On each side of a stacker's mast an upright plate rises from the chassis and holds the block in which the mast's trunnion rests; 80 such plates are needed a year. From the base plate's top, to which it is welded, the block's underside lies 675 mm up and the trunnion 722 mm, where it pulls toward the forks with 5.2 kN; the block is 40 mm wide and 190 mm long, with its inner side 330 mm from the truck's centreline and its front end level with the front of a 15 mm cross wall that butts against the plate's inner face. The mast's flank stands 320 mm from the centreline, and the leg's side wall leaves room out to 390 mm.

The pull acts in the plane of the plate, so depth along the truck does the work and thickness can stay modest. I take 15 mm S355, 155 mm deep and 675 mm high. At the foot, 5.2 kN × 722 mm on 60,000 mm³ gives 63 MPa, without counting the cross wall.

The plate's inner face is flush with the block's inner side, 10 mm from the mast. Flush faces leave no corner for a fillet weld, and a bead laid over the joint would stand out into that gap. The top edge therefore has an 8 × 45° bevel on the inside, which is filled and ground flush. Outside, the block overhangs by 25 mm and leaves room for an ordinary fillet.

The rectangle is laser cut, its edges are broken, and the bevel is ground on. Turned half round about its upright axis, the same piece serves the other side, since only the top edge is bevelled.

CAD program (FreeCAD, mm):

```python
"""Cheek, drawn in the truck's own stations.

x runs toward the forks, with the plate's front edge at 1180; y runs up from the floor, with the base plate's top at 70; z = 0 is the inner face.
"""

import FreeCAD as App
import Part
from FreeCAD import Vector

CLEARANCE = 50
BASE_T = 20
FLOOR_Z = CLEARANCE + BASE_T
MAST_Y = 1255
CHANNEL = dict(w=120, h=50, wall=15)
MAST_FRONT = MAST_Y - CHANNEL["w"] / 2
CHEEK_T = 15
CHEEK_Y = (MAST_FRONT - 15, 1335)
CHEEK_TOP = 745
BACK_BEVEL = 8


plate = Part.makeBox(
    CHEEK_Y[1] - CHEEK_Y[0],
    CHEEK_TOP - FLOOR_Z,
    CHEEK_T,
    Vector(CHEEK_Y[0], FLOOR_Z, 0),
)
bevel_edges = [
    e for e in plate.Edges
    if abs(e.CenterOfMass.z) < 0.01 and abs(e.CenterOfMass.y - CHEEK_TOP) < 0.01
]
plate = plate.makeChamfer(BACK_BEVEL, bevel_edges)

result = plate
Part.show(result)
```
